This shield closes the front of a servo motor, carries its main bearing and bolts the motor to the machine. Datum: the flange face, lengths running into the motor.

- Machine: a 180 mm bore, 5 deep, and four M12 screws on a 215 circle, on a seat 190 square.
- Housing: starts at 12.5 with a mouth of 170 +0.03, sealed by a 166 x 2 O-ring; eight M6 holes on a 196 circle, 15° either side of each diagonal.
- Bearing 40 x 80 x 18 from 16 to 34, fixed both ways. A ring with six M5 screws on a 90 circle presses on it from behind.
- Shaft seal 38 x 52 x 7 in front. Behind it sits a shaft circlip that opens to about 52 mm, then slides off forwards at 50 mm once the seal is out.
- End winding: from 24 on, between 106 and 160 mm diameter.
- Load: 1.7 kN across the bearing, 400 N along it, 120 N m.

Needed: 400 a year.

One casting has to join flange, bearing and housing. I sand cast it in A356 and turn all the fits; a die would be dear for 400 a year.

The bearing seat is 79.98 mm in a boss of 100, which leaves 10 mm of wall for the M5 threads and 3 mm of air to the winding. The boss ends at 33.75, so the bearing stands 0.25 proud and the clamping ring presses on it before it reaches the boss. A 71 mm shoulder takes the thrust forwards.

In front of that shoulder a chamber of 56 mm gives the circlip room to open, and a 50.8 mm throat lets it out. The throat also stops the seal.

Between boss and spigot a 9 mm web with six 8 mm ribs carries the side load. The ribs end with the spigot at 20.5, 3.5 mm short of the winding. The M6 heads sink 7 mm into the flange, below the mounting face.

CAD program (build123d, mm):

```python
"""Front shield."""

import math
from build123d import *

FRAME = 190  # across the flats of flange, housing and rear shield
CORNER_D = 250
FLANGE_T = 12.5
PILOT_D, PILOT_H = 180, 4
DISH_D, DISH_FLOOR_D = 150, 144
BOLT_CIRCLE, BOLT_HOLE = 215, 14
DIAGONALS = [45, 135, 225, 315]
FRONT_SCREW_CIRCLE, FRONT_SCREW_SPREAD = 196, 15
FRONT_SCREW_SINK = 7
LEAD_IN = 1
EDGE_BREAK = 0.5
PITCH = {2.5: 0.45, 3: 0.5, 4: 0.7, 5: 0.8, 6: 1, 12: 1.75}
CLEARANCE = {3: 3.4, 4: 4.5, 5: 5.5, 6: 6.6}
COUNTERBORE = {4: 8.4, 5: 9.5, 6: 11}
DRILL_POINT = 0.3  # height of a 118 degree point over the drill's diameter
STATOR_D = 170
SPIGOT_D, SPIGOT_L = STATOR_D - 0.05, 8
O_GROOVE_D, O_GROOVE_W, O_GROOVE_AT = 166.7, 2.65, 1.5
SEAL_D = 52
SEAL_SEAT_L = 7.5
THROAT_D, THROAT_L, CIRCLIP_ROOM_D = 50.8, 1, 56  # with the seal out, the circlip comes off through the throat
FRONT_BEARING = (40, 80, 18)  # 6208
FRONT_BEARING_Z, FRONT_SEAT_D = 16, 79.98  # 80 N7
FRONT_SHOULDER_D, RING_RELIEF = 71, 1.5
FRONT_BOSS_D, CLAMP_NIP = 100, 0.25  # the outer ring stands this much proud of its boss
RIBS, RIB_W, WEB_T = 6, 8, 9
POCKET_D = (110, 156)
DRAFT, CAST_R = 2, 3
CLAMP_SCREW_CIRCLE = 90
CLAMP_SCREWS = 6
CLAMP_THREAD = 12.5
CLAMP_Z = FRONT_BEARING_Z + FRONT_BEARING[2]


def polar(diameter, angle):
    return diameter / 2 * math.cos(math.radians(angle)), diameter / 2 * math.sin(math.radians(angle))


BOLTS = [polar(BOLT_CIRCLE, a) for a in DIAGONALS]
FRONT_SCREWS = [polar(FRONT_SCREW_CIRCLE, a + side * FRONT_SCREW_SPREAD) for a in DIAGONALS for side in (-1, 1)]
CLAMP_HOLES = [polar(CLAMP_SCREW_CIRCLE, 360 / CLAMP_SCREWS * k) for k in range(CLAMP_SCREWS)]


def half_section(points):
    """Half the section of a round piece, as (radius, z)."""
    with BuildSketch(Plane.XZ) as section:
        Polygon(*points, align=None)
    return section.sketch


def drill_depth(d, thread):
    return thread + 2 * PITCH[d]


def tapped_hole(d, thread):
    """A blind tapped hole that runs from z = 0 downward."""
    core, depth = round(d - PITCH[d], 1), drill_depth(d, thread)
    with BuildPart() as hole:
        revolve(half_section([(0, 0), (d / 2, 0), (d / 2, -thread), (core / 2, -thread), (core / 2, -depth), (0, -depth - DRILL_POINT * core)]), Axis.Z)
    return hole.part


def from_front(z):
    """Turns a hole or a screw so that it enters a face at z from the shaft's side."""
    return lambda x, y: Location((x, y, z), (180, 0, 0))


def spigot(z, way, length):
    """A spigot's outline from its root at z to its end."""
    r, groove = SPIGOT_D / 2, O_GROOVE_D / 2
    steps = [(r, 0), (r, O_GROOVE_AT), (groove, O_GROOVE_AT), (groove, O_GROOVE_AT + O_GROOVE_W), (r, O_GROOVE_AT + O_GROOVE_W), (r, length - LEAD_IN), (r - EDGE_BREAK, length)]
    return [(radius, z + way * along) for radius, along in steps]


FRONT_BOSS_END = CLAMP_Z - CLAMP_NIP
FRONT_DISH = [(DISH_D / 2, -PILOT_H), (DISH_FLOOR_D / 2, 0), (SEAL_D / 2 + EDGE_BREAK, 0), (SEAL_D / 2, LEAD_IN), (SEAL_D / 2, SEAL_SEAT_L), (THROAT_D / 2, SEAL_SEAT_L), (THROAT_D / 2, SEAL_SEAT_L + THROAT_L)]
FRONT_PILOT = [(PILOT_D / 2 - EDGE_BREAK, -PILOT_H), (PILOT_D / 2, EDGE_BREAK - PILOT_H), (PILOT_D / 2, 0), (CORNER_D / 2, 0)]
FRONT_BOSS = [(FRONT_BOSS_D / 2, FLANGE_T + SPIGOT_L), (FRONT_BOSS_D / 2, FRONT_BOSS_END - EDGE_BREAK), (FRONT_BOSS_D / 2 - EDGE_BREAK, FRONT_BOSS_END)]
FRONT_SEAT = [
    (FRONT_SEAT_D / 2 + EDGE_BREAK, FRONT_BOSS_END), (FRONT_SEAT_D / 2, FRONT_BOSS_END - LEAD_IN), (FRONT_SEAT_D / 2, FRONT_BEARING_Z), (FRONT_SHOULDER_D / 2, FRONT_BEARING_Z),
    (FRONT_SHOULDER_D / 2, FRONT_BEARING_Z - RING_RELIEF), (CIRCLIP_ROOM_D / 2, FRONT_BEARING_Z - RING_RELIEF), (CIRCLIP_ROOM_D / 2, SEAL_SEAT_L + THROAT_L)]


def rib_pocket(top):
    """The cast hollow between two ribs of the front shield, from the web up to z = top."""
    slope = math.tan(math.radians(DRAFT))
    with BuildPart() as pocket:
        for z in (WEB_T, top):
            grow = (z - FLANGE_T - SPIGOT_L) * slope
            with BuildSketch(Plane.XY.offset(z)) as outline:
                Polygon((0, 0), polar(CORNER_D, 0), polar(CORNER_D, 360 / RIBS), align=None)
                Circle(POCKET_D[1] / 2 + grow, mode=Mode.INTERSECT)
                Circle(POCKET_D[0] / 2 - grow, mode=Mode.SUBTRACT)
                for angle in (0, 360 / RIBS):
                    Rectangle(CORNER_D, RIB_W - 2 * grow, rotation=angle, mode=Mode.SUBTRACT)
                fillet(outline.vertices(), 2 * CAST_R + grow)
        loft(ruled=True)
        fillet(pocket.edges().group_by(Axis.Z)[0], CAST_R)
    return pocket.part


with BuildPart() as shield:
    revolve(half_section(FRONT_DISH[::-1] + FRONT_PILOT + [(CORNER_D / 2, FLANGE_T)] + spigot(FLANGE_T, 1, SPIGOT_L) + FRONT_BOSS + FRONT_SEAT), Axis.Z)
    Box(FRAME, FRAME, 4 * CLAMP_Z, mode=Mode.INTERSECT)
    with PolarLocations(0, RIBS):
        add(rib_pocket(FLANGE_T + SPIGOT_L + 1), mode=Mode.SUBTRACT)
    with Locations(*[from_front(0)(x, y) for x, y in BOLTS]):
        CounterSinkHole(BOLT_HOLE / 2, BOLT_HOLE / 2 + EDGE_BREAK, FLANGE_T, 90)
    with Locations(*[from_front(0)(x, y) for x, y in FRONT_SCREWS]):
        CounterBoreHole(CLEARANCE[6] / 2, COUNTERBORE[6] / 2, FRONT_SCREW_SINK, FLANGE_T)
    with Locations(*[(x, y, FRONT_BOSS_END) for x, y in CLAMP_HOLES]):
        add(tapped_hole(5, CLAMP_THREAD), mode=Mode.SUBTRACT)

result = shield.part
```
